Design the turning plate that carries sixteen bottles through a filling machine; 20 are needed a year. It steps 22.5 degrees in 0.5 s, 40 times a minute, so its inertia loads the drive. The datum is the seat of the hub below: 176 mm across, with a 139.88 mm spigot, six M8 threads on radius 79 every 60 degrees, and an 8 mm dowel on the same radius at 30 degrees. The pucks are 90 mm long and 80 mm wide with corners of radius 8, turned 6.75 degrees from the radial line, centred on radius 320, and weigh up to 0.83 kg with a bottle. Four pocket plates lie on top, with twelve holes for M6 screws on radius 257, the first at 15 degrees and then every 30. One tool presses on a bottle with 190 N where nothing is underneath. Another presses with up to 750 N, over a fixed anvil 0.3 mm below the seat's plane.

Along their middle the pucks reach out to 320 + 45 = 365 mm, and that sets the radius. As they are turned, one corner of each reaches 369.5 mm and overhangs by 4.5 mm, which does no harm, as the rest of the puck's floor lies on the plate. I choose aluminium tooling plate, which comes flat, and rout it. At 15 mm thick it weighs about 16 kg with 1.1 kg m² of inertia; steel of the same thickness would nearly triple both.

Stiffness is checked at the unsupported press. Taking a strip 300 mm wide from the hub's edge to the bottle, 232 mm long, 190 N bends it about 0.14 mm. Under 750 N the plate closes the 0.3 mm gap and the anvil takes the rest.

The 140 mm bore centres the plate on the spigot, with 0.12 mm of play. Six 9 mm holes pass the M8 screws, and one reamed hole of 8.02 mm takes the dowel, which fixes the angle. The twelve M6 threads go right through, so they are easy to tap and to clean.

CAD program (OpenSCAD, mm):

```openscad
// Dial. The origin is on its axis, on the top face; the hub's seat is at z = -15.

$fn = 360;

CLEAR_8 = 9;
STATION_R = 320;
DIAL_R = 365;
DIAL_T = 15;
DIAL_BORE = 140;
HUB_BOLTS = 79;
POCKET_SCREWS = 257;
SEGMENTS = 4;

eps = 0.01;

module ring(radius, count, z = 0, start = 0) {
    for (k = [0 : count - 1])
        rotate(start + 360 * k / count) translate([radius, 0, z]) children();
}

// A cylinder that rises from the origin.
module boss(d, height) {
    cylinder(h = height, d = d);
}

// A hole that goes down from the origin, open at both ends.
module drill(d, depth) {
    translate([0, 0, -depth - eps]) cylinder(h = depth + 2 * eps, d = d);
}

// A place about the dial's axis, its -y pointing outward.
module polar(angle, radius = STATION_R, z = 0) {
    rotate(-angle) translate([0, -radius, z]) children();
}

module pocket_screws(z) {
    count = 3 * SEGMENTS;
    for (k = [0 : count - 1])
        polar(360 * (k + 0.5) / count, POCKET_SCREWS, z) children();
}

module dial() {
    difference() {
        translate([0, 0, -DIAL_T]) boss(2 * DIAL_R, DIAL_T);
        drill(DIAL_BORE, DIAL_T);
        ring(HUB_BOLTS, 6) drill(CLEAR_8, DIAL_T);
        ring(HUB_BOLTS, 1, 0, 30) drill(8.02, DIAL_T);
        pocket_screws(0) drill(6, DIAL_T);
    }
}

dial();
```
